An unmanned aircraft has two tail booms, each covered by two half shells. Please design the left half: 120 a year.

A 39 mm tube inside carries all bending. The cover takes air load and 20 N m of twist. No fuel reaches it.

Measure aft from the boom's front tip and up from its centreline.
- The other half meets yours on the vertical middle plane. From 436 to 1,456 mm a 16 mm wide strip lies inside the top and bottom seams, glued to both halves.
- At 1,470 mm the tail cone follows, 84 mm wide and 110 mm high, a rounded oblong.
- The wing's underside curves down from 17 mm up at the boom's tip to 8 mm up at 145 mm, and runs flat from there to its trailing edge at 625 mm. The edge is 1.2 mm thick, and from there the wing's upper face rises forward at 12.5°. The boom slides on from behind.
- Two bolts at 246 and 403 mm are driven down through the wing with the boom in place.
- A screw with a 7.6 mm head enters from the side at 1,464 mm, 29 mm below the centreline, and seats on a frame inside.

The shell curves both ways at its rounded nose, so flat sheet can't be bent to it. I form it from copolyester on a one-sided tool and rout the edges. The half is only 42 mm deep, and its sides keep some draft right up to the seam, so it releases.

A wall of 0.9 mm is enough. Behind the wing the closed section encloses about 8,000 mm², so 20 N m gives 20,000 ÷ (2 × 8,000 × 0.9) = 1.4 MPa.

Ahead of 432 mm everything above the level of the wing's flat underside is cut away, which leaves both bolts open to a driver. Under the wing's curved front this leaves a gap, about 9 mm high at the tip and closing toward 145 mm. The shell can't rise to fill it, because its edge must pass under the flat part as the boom slides on; a foam wedge glued under the wing's front, level with the flat part, closes it. Behind 432 mm, the shell closes over the wing through a slot of the wing's own section with 0.6 mm of clearance. The slot's thin end is opened to a round-ended 4.2 mm, because a router can't cut a sharp wedge. An 8 mm hole lets the side screw's head through to its frame.

The part in CadQuery (millimetres):

```python
"""Left boom shell. X runs to the left from the seam's plane, Y aft and Z up; the boom's front tip is at Y 930 and its centreline at Z 535."""

import cadquery as cq
from math import acos, atan2, cos, degrees, pi, radians, sin, sqrt, tan

SKIN = 0.6
SHELL = 0.9
SEAM_DRAFT = 0.04
BUTT = 0.09
PLY_HEAVY = 12
SIDES = (1, -1)  # port, starboard
TE_Y = 1555
WING_Z = 543
CONTROL_CHORD = 95
CONTROL_R = 11
WEDGE = degrees(atan2(CONTROL_R - SKIN, CONTROL_CHORD))  # half the wedge's angle
BOOM_Z = 535
BOOM_HALF = 42
BOOM_HIGH = 55
BOOM_FULL = 2.8
BOOM_START = 930
BOOM_NOSE = 200
BOOM_OPEN_Y = 1362
BOOM_SPLIT = 2400
BOOM_SPAR_Z = BOOM_Z - 29


def swell(run, length, power=2.0):
    """A rounded nose: 0 at its tip, 1 from length on."""
    return sqrt(1 - (1 - min(run / length, 1)) ** power)


def oval(y, half, low, waist, top, above, below):
    """A closed section across Y; above and below say how full it is (2 is an ellipse). Its halves keep their draft up to the seam."""
    points, count = [], 12
    for k in range(count + 1):
        c, s = sin(pi * k / count), -cos(pi * k / count)
        high, power = (top - waist, above) if s > 0 else (waist - low, below)
        r = (abs(c) ** power + abs(s) ** power) ** (-1 / power)
        points.append((half * r * c, waist + (high - SEAM_DRAFT * half * r * c * (1 - r * c) ** 2) * r * s))
    run = points[1][0]
    return cq.Wire.assembleEdges([
        cq.Edge.makeSpline(
            [cq.Vector(side * u, y, z) for u, z in points[::side]],
            tangents=[cq.Vector(k, 0, SEAM_DRAFT) * (run * side) for k in SIDES],
            parameters=list(range(count + 1)),
            scale=False,
        )
        for side in SIDES
    ])


def boom_section(y, wall, wide=1.0, high=1.0):
    rise, full = (BOOM_HIGH - wall) * high, BOOM_FULL + wall / BOOM_HALF
    return oval(y, (BOOM_HALF - wall) * wide, BOOM_Z - rise, BOOM_Z, BOOM_Z + rise, full, full)


def boom_body(wall=0.0):
    runs = [0.3 + 240 * (k / 14) ** 1.8 for k in range(15)]
    sections = [boom_section(BOOM_START + wall + run, wall, *[swell(run, BOOM_NOSE - wall, 3.0)] * 2) for run in runs]
    tube = cq.Solid.extrudeLinear(
        cq.Face.makeFromWires(sections[-1]), cq.Vector(0, BOOM_SPLIT - BOOM_START - runs[-1] + 10, 0)
    )
    return cq.Solid.makeLoft(sections).fuse(tube)


GAP = 0.6  # round the wing
SLOPE = radians(2 * WEDGE)


def wing_top(run):
    """Height of the slot's upper side, at run forward of the trailing edge."""
    return WING_Z + 2 * SKIN + run * tan(SLOPE) + GAP / cos(SLOPE)


SPIGOT_SCREW_Y = BOOM_SPLIT - PLY_HEAVY / 2
HEAD_ROOM = 8


def make_left_boom_shell():
    # the slot takes the wing's trailing edge
    slot_long, slot_r = 12, 4.2 / 2
    slot_y, slot_z = TE_Y - 3, WING_Z + 1.5
    reach = slot_long / 2 - slot_r  # from the slot's middle to the centres of its ends
    # where the slot's front end runs into the wing's upper side, as an angle from the vertical
    turn = SLOPE - acos((wing_top(TE_Y - slot_y + reach) - slot_z) * cos(SLOPE) / slot_r)

    piece = (
        cq.Workplane("YZ", origin=(BUTT, 0, 0))
        .moveTo(BOOM_START - 5, 400)
        .lineTo(BOOM_START - 5, WING_Z - GAP)
        .lineTo(slot_y + reach, WING_Z - GAP)
        .tangentArcPoint((0, 2 * slot_r))
        .lineTo(slot_y - reach, slot_z + slot_r)
        .tangentArcPoint((slot_r * sin(turn), slot_r * (cos(turn) - 1)))
        .lineTo(BOOM_OPEN_Y, wing_top(TE_Y - BOOM_OPEN_Y))
        .lineTo(BOOM_OPEN_Y, 700)
        .lineTo(BOOM_SPLIT, 700)
        .lineTo(BOOM_SPLIT, 400)
        .close()
        .extrude(60)
    )
    screw_head = cq.Workplane("YZ", origin=(0, SPIGOT_SCREW_Y, BOOM_SPAR_Z)).circle(HEAD_ROOM / 2).extrude(60)
    return (
        piece
        .intersect(cq.Workplane(obj=boom_body()))
        .cut(cq.Workplane(obj=boom_body(SHELL)))
        .cut(screw_head)
    )


result = make_left_boom_shell()
```
